A 14 mm tubular mast stands beside a survey boat's frame, its axis 17 mm outboard of the frame's flat side, and this piece holds its foot. The frame offers two M4 threads in that side, 14 mm ahead of and 16 mm behind the mast's axis; the front one can take only about 3 mm of screw beyond the side's face, the rear one about 7. An overhanging plate begins 11.5 mm above the line of these threads. The aerial's lead leaves the mast's lower end and must get away toward the frame and under it; the lead is 2.8 mm thick, and the frame's underside lies 12.7 mm below the line of the threads. A cover latch on top needs an M4 thread 24 mm ahead of the mast, pulling up with 45 N. A branch may push the aerial with 20 N, 380 mm above the piece. It works in spray; 30 a year.

The branch brings 20 × 0.38 = 7.6 N m. I give the mast 20 mm of bore, 14.2 mm wide with a lead-in, and bond it there. The end forces are then some 570 N, which a solid block of PA12 can spread. Sintering gives the crossing holes without extra set-ups.

The block is 29 x 64 x 27 mm. Its top lies 10 mm above the screw line and so passes 1.5 mm under the overhang. Two counterbored holes run in from the outboard face to different depths, leaving 8.8 mm under the front head and 4.8 under the rear one. The same M4 x 12 screw then reaches 3.2 and 7.2 mm past the side.

Below the bore a channel 6 mm wide and 7 high leads from the mast to the frame for the aerial's lead. The block ends 17 mm below the screw line, so the channel's lowest 4.3 mm open under the frame and let the lead pass. A brass insert in the top takes the latch's screw, since a thread cut in nylon would wear with daily use.

CAD program (build123d, mm):

```python
"""Mast bracket. Origin: on the mast's axis, at the bracket's upper face."""

from build123d import *

UP, DOWN = (Align.CENTER, Align.CENTER, Align.MIN), (Align.CENTER, Align.CENTER, Align.MAX)
CLEAR = {3: 3.4, 4: 4.5, 5: 5.5, 6: 6.6}  # clearance holes
INSERT_L = {3: 6, 4: 6, 5: 10}  # heat-set inserts, in holes of d + 1
LEG_Z = 328
LEAD_IN = 0.8  # at the mouths of sockets
FRAME_W = 198
STRUT_Y = (40, 93)
MAST_AT = (-116, 24)
MAST_D = 14
MAST_FOOT = 318
BRACKET_OUT, BRACKET_Y, BRACKET_Z, BRACKET_TOP = 128, (-8, 56), 311, 338
BRACKET_SCREW_Y, BRACKET_GRIP = (10, STRUT_Y[0]), (8.8, 4.8)  # the frame's front and rear threads: their y, and what is left under each screw's head
COLLAR_SCREW_Y = 0


def at(origin, z=(0, 0, 1), x=None):
    """A place with its z axis along z."""
    return Location(Plane(origin, x_dir=x or ((0, 1, 0) if z[0] else (1, 0, 0)), z_dir=z))


def insert_hole(d):
    """A hole for a heat-set insert, downward from the current places."""
    Cylinder((d + 1) / 2, INSERT_L[d] + 1.5, align=DOWN, mode=Mode.SUBTRACT)


inner, outer, depth = -FRAME_W / 2 - MAST_AT[0], -BRACKET_OUT - MAST_AT[0], BRACKET_TOP - BRACKET_Z
y0, y1 = (y - MAST_AT[1] for y in BRACKET_Y)
with BuildPart() as bracket:
    with Locations(((inner + outer) / 2, (y0 + y1) / 2)):
        Box(inner - outer, y1 - y0, depth, align=DOWN)
    fillet(bracket.edges().filter_by(Axis.Z).group_by(Axis.X)[0], 4)
    CounterSinkHole(MAST_D / 2 + 0.1, MAST_D / 2 + LEAD_IN, BRACKET_TOP - MAST_FOOT, 90)
    with Locations((inner / 2 - 1, 0, -depth)):  # the aerial lead's way out
        Box(inner + 4, 6, MAST_FOOT - BRACKET_Z, align=UP, mode=Mode.SUBTRACT)
    with Locations((0, COLLAR_SCREW_Y - MAST_AT[1])):
        insert_hole(4)
        Hole(CLEAR[4] / 2, 12)
    for y, grip in zip(BRACKET_SCREW_Y, BRACKET_GRIP):
        with Locations(at((outer, y - MAST_AT[1], LEG_Z - BRACKET_TOP), (-1, 0, 0))):
            CounterBoreHole(CLEAR[4] / 2, 4.2, inner - outer - grip)

result = bracket.part
```
